A sliding latch on a rack panel needs a spring that pushes it outward with at least 1.5 N at rest and at most 8 N when drawn back 4.7 mm, for 200 strokes over ten years indoors at 5 to 45 °C. Take as datum the axis of its round seat, 3.8 mm in bore, which runs across the latch: the spring reacts on a latch wall 3.15 mm outward of the axis and 4.8 to 7.0 mm in front of it, and pushes on the edge of a steel sheet that spans 4.8 to 6.0 mm in front and moves from 3.2 mm inward of the axis to 1.5 mm outward. The wall lies 5.8 to 7.4 mm to one side of the latch's middle, the free space for the moving end 0 to 7.2 mm to the other, and the spring is pushed in sideways by hand.

The force must come from a small round seat and act on an edge 5 to 6 mm away, which suits a torsion spring: one leg on the wall, the other on the moving sheet.

I wind it from 0.7 mm 301 stainless spring wire, with a coil 3.5 mm across for 0.15 mm of play a side. About 11.4 turns give 21 N·mm per radian. It is wound up 42° when fitted, and the play costs 3° of that: 14.5 N·mm on a 6.6 mm arm is 2.2 N.

Drawing the latch back turns the leg another 51°, to 33 N·mm and about 5.7 N along the slide. With the same coil, 0.8 mm wire would give nearly 10 N, and 0.6 mm only 1.2 N at rest.

The peak stress is about 1,200 MPa, against a strength near 1,900 MPa. Both legs reach 6.9 mm, so the spring goes in either way round.

The model, in CadQuery:

```python
"""Latch spring. Wound about z, from the fixed leg to the swinging one.

Drawn as fitted, with the latch at rest: wound up 42°, its legs 25° apart.
Make it with 42° less coil, so that its legs stand 67° apart when free.
"""

import cadquery as cq

WIRE = 0.7
WIRE_LEG, FIXED_LEAN, SWING_LEAN = 6.9, 12, 13  # both legs are alike, so it goes in either way round
COIL_R, COIL_PITCH, COILS = 1.4, 0.75, 11
WRAP = 360 * COILS + 180 - FIXED_LEAN - SWING_LEAN
COIL_L = COIL_PITCH * WRAP / 360
FIXED_TIP = cq.Vector(COIL_R, -WIRE_LEG, 0)

coil = cq.Wire.makeHelix(COIL_PITCH, COIL_L, COIL_R).Edges()[0]
fixed = cq.Edge.makeLine(FIXED_TIP, cq.Vector(COIL_R, -WIRE, 0))
swinging = cq.Edge.makeLine(
    cq.Vector(COIL_R, WIRE, COIL_L), cq.Vector(COIL_R, WIRE_LEG, COIL_L)
).rotate(cq.Vector(0, 0, 0), cq.Vector(0, 0, 1), WRAP)
fixed_bend = cq.Edge.makeSpline(
    [fixed.positionAt(1), coil.positionAt(0)],
    tangents=[fixed.tangentAt(1), coil.tangentAt(0)],
)
swinging_bend = cq.Edge.makeSpline(
    [coil.positionAt(1), swinging.positionAt(0)],
    tangents=[coil.tangentAt(1), swinging.tangentAt(0)],
)
wire = cq.Wire.assembleEdges([fixed, fixed_bend, coil, swinging_bend, swinging])

spring = (
    cq.Workplane(cq.Plane(FIXED_TIP, normal=(0, 1, 0)))
    .circle(WIRE / 2)
    .sweep(wire, transition="transformed")
)

result = spring
```
